The nose of our robot has an open slot for a lidar, and this part is the slot's visible floor, with its top at z = 144. Measure x forward from the drive axle, y from the middle.

A sheet skirt surrounds it. At that height the skirt's inside has its tip at x = 355, a bow of about 1,480 mm radius, corners of about 53 mm and sides at y = ±233.8. The slot opens from x = 110 forward.

The lidar's 60 mm square base comes up from below at x = 305, y = 0; its plug reaches back to x = 263 and is 14 mm wide. Its lead then rises at x = 232 and must pass a USB plug. Hexagon pillars, 19 mm across flats, stand at x = 210, y = ±60. Supports with M4 threads wait at (128, ±172) and (185, 0). A 2 mm aluminium back wall will be welded on top. Two rubber pads, 10 mm high and glued under the floor at (305, ±85), stand on the base plate and bear its front. It carries only a cleaner's hand. 200 a year.

This is a flat plate: 2 mm 5052, laser cut, its edges brushed. It welds to the aluminium wall and is powder coated afterwards, since visitors see it.

The outline follows the skirt with a gap of about 0.6 mm, enough for a rolled neighbour. The rear edge lies at x = 106, 4 mm behind the start of the slot, so no gap shows there.

A 66 mm square opening gives the lidar's base 3 mm all round. A 36 mm wide port runs back from it to x = 258, 5 mm beyond the plug, so lidar and plug can come and go from below. The pillars measure 22 mm across corners and pass through 24 mm holes. A 25 mm hole at x = 232 takes a grommet with a bore wide enough for the USB plug. Three 4.5 mm holes take the M4 screws.

The part in build123d (millimetres):

```python
"""Slot floor; z = 0 is its underside, 142 above the ground."""

from math import asin, atan2, cos, degrees, hypot, radians, tan
from build123d import *

HALF_W = 235
HEM_Z = 95
SKIN_T = 1.2
NOSE_R = 50
BOW_R = 1600
ROLL_FLAT = 3  # straight between two rolled radii
SKIRT_X, SKIRT_LEAN = 376, -22  # tip at the hem; the skirt leans in
SLOT_X = 110
SLOT_Z0 = 144
BENT_SEAM = 0.6
GROMMET = (25, 19, 31)
GROMMET_HOLE = GROMMET[0]
POST_X = (-190, 210)
PILLAR_FLATS = 19
PILLAR_Y = (185, 60)
PILLARS = [(x, s * y) for x, y in zip(POST_X, PILLAR_Y) for s in (-1, 1)]
LINER_T = 2
LIDAR_X = 305
LIDAR_CUT = 66
LIDAR_PORT_X = 258
LIDAR_PORT_W = 36
FLOOR_SCREWS = [(128, -172), (128, 172), (185, 0)]
LIDAR_LEAD_X = 232
CLEAR = {3: 3.4, 4: 4.5, 5: 5.5, 6: 6.6, 8: 9}  # clearance holes
THROUGH = 2000


def holes(points, d, plane=Plane.XY, depth=None):
    """Holes square to a plane: right through, or so deep under it."""
    with Locations(*[plane.location * Pos(*p) for p in points]):
        Hole(d / 2, depth) if depth else Cylinder(d / 2, THROUGH, mode=Mode.SUBTRACT)


def nose_angle(bow, corner):
    """Half the angle of the bow, such that bow, flat and corner together reach the side."""
    return degrees(asin((HALF_W - corner) / hypot(bow - corner, ROLL_FLAT)) - atan2(ROLL_FLAT, bow - corner))


def nose_outline(inset, length, bow=BOW_R, corner=NOSE_R):
    """The bowed nose with its round corners; the skin's tip lies at the origin, the sides run back by length."""
    a = nose_angle(bow, corner)
    with BuildSketch() as outline:
        with BuildLine():
            front = CenterArc((-bow, 0), bow - inset, -a, 2 * a)
            ends = []
            for side, start in ((-1, front @ 0), (1, front @ 1)):
                flat = PolarLine(start, ROLL_FLAT, side * (90 + a))
                turn = JernArc(flat @ 1, flat % 1, corner - inset, side * (90 - a))
                ends.append(Line(turn @ 1, (-length, side * (HALF_W - inset))) @ 1)
            Line(*ends)
        make_face()
    return outline.sketch


def nose_plan(x, z, lean, level, back, gap):
    """A level panel that fits inside the leaning nose at that level and runs back to x = back."""
    c = cos(radians(lean))
    tip = x + (level - z) * tan(radians(lean))
    return Pos(tip, 0) * nose_outline(SKIN_T + gap, tip - back, round(BOW_R * c), round(NOSE_R / c, 1))


with BuildPart() as floor:
    with BuildSketch():
        add(nose_plan(SKIRT_X, HEM_Z, SKIRT_LEAN, SLOT_Z0, SLOT_X - 4, BENT_SEAM))
        with Locations((LIDAR_X, 0)):
            RectangleRounded(LIDAR_CUT, LIDAR_CUT, 8, mode=Mode.SUBTRACT)
        with Locations(((LIDAR_X + LIDAR_PORT_X) / 2, 0)):
            RectangleRounded(LIDAR_X - LIDAR_PORT_X, LIDAR_PORT_W, 4, mode=Mode.SUBTRACT)
    extrude(amount=LINER_T)
    holes(FLOOR_SCREWS, CLEAR[4])
    holes(PILLARS[2:], PILLAR_FLATS + 5)
    holes([(LIDAR_LEAD_X, 0)], GROMMET_HOLE)

result = floor.part
```
